A wheeled massage robot lifts at its patient end when its arm presses on a back. Ballast in that end of the base holds it down, split into four equal pieces that one person can handle.

Datum: the base plate's top face, on its centre line where the plate is widest, 258 mm from its patient end; x toward the patient.

- At least 2.5 kg each, 10 kg together, as far toward +x as possible.
- Stands on the base plate, 12.7 mm mild steel, which has tapped M8 holes at x = 195, y = ±90.
- The frame ends at x = 148.
- The plastic base shell's inside lies at x = 256 in the middle, 245 at y = ±100 and 226 at y = ±145.
- 56 mm of height is free for all four, and 75 mm over the screws.
- Indoors, hidden, occasionally damp.
- 1,200 a year.

The room is small for 10 kg, so density decides. Steel plates filling it weigh 2.7 kg each; aluminium would give less than 1 kg. Each is laser-cut from 12.7 mm S235, the base plate's own thickness, so offcuts of that sheet serve. Four make a stack 50.8 mm high, under the 56 mm limit. The M8 cap heads on top reach 58.8 mm, where 75 mm is free.

The outline starts at x = 152, 4 mm clear of the frame. It is 290 mm wide, and its far edge follows the shell's curve to x = 253. That puts mass where its lever is longest and leaves about 3 mm to the shell at the top of the stack.

Two 10 mm holes pass the M8 screws. The 2 mm of play lets four coated plates line up without drilling to a fine tolerance. Powder coating keeps off rust.

CAD program (CadQuery, mm):

```python
"""Counterweight. One of a stack in the base's tail. It keeps the cart down when the head presses at full reach, and when the arm reaches sideways."""

import math
import cadquery as cq

SHELL = 4
NOSE_X = -306
BASE_ROW, TAIL_FULLNESS = (0, 237, 257, 2.1), 2.6
PLATE = 12.7
WEIGHT_FROM = 152
WEIGHT_WIDTH = 290
WEIGHT_SCREWS = (195, 180)


def sin(degrees):
    return math.sin(math.radians(degrees))


def cos(degrees):
    return math.cos(math.radians(degrees))


def oval(front, back, half, fullness, tail=None):
    """A smooth closed section, from an ellipse (fullness 2) toward a rounded box."""
    points = []
    for angle in range(0, 360, 15):
        c, s = cos(angle), sin(angle)
        n = tail if tail and c > 0 else fullness
        r = (abs(c) ** n + abs(s) ** n) ** (-1 / n)
        points.append(((back if c > 0 else front) * r * c, half * r * s))
    return points


x, half, back, full = BASE_ROW
plan = oval(x - NOSE_X + 1 - SHELL, back - SHELL, half - SHELL, full, TAIL_FULLNESS)

blank = cq.Workplane("XY", origin=(WEIGHT_FROM, 0, 0)).box(
    200, WEIGHT_WIDTH, PLATE, centered=(False, True, False)
)

weight = (
    cq.Workplane("XY", origin=(x, 0, 0))
    .spline(plan, periodic=True, parameters=list(range(len(plan) + 1)), makeWire=True)
    .extrude(PLATE)
    .intersect(blank)
    .faces(">Z")
    .workplane(origin=(0, 0, PLATE))
    .pushPoints([(WEIGHT_SCREWS[0], side * WEIGHT_SCREWS[1] / 2) for side in (-1, 1)])
    .hole(10)
)

result = weight
```
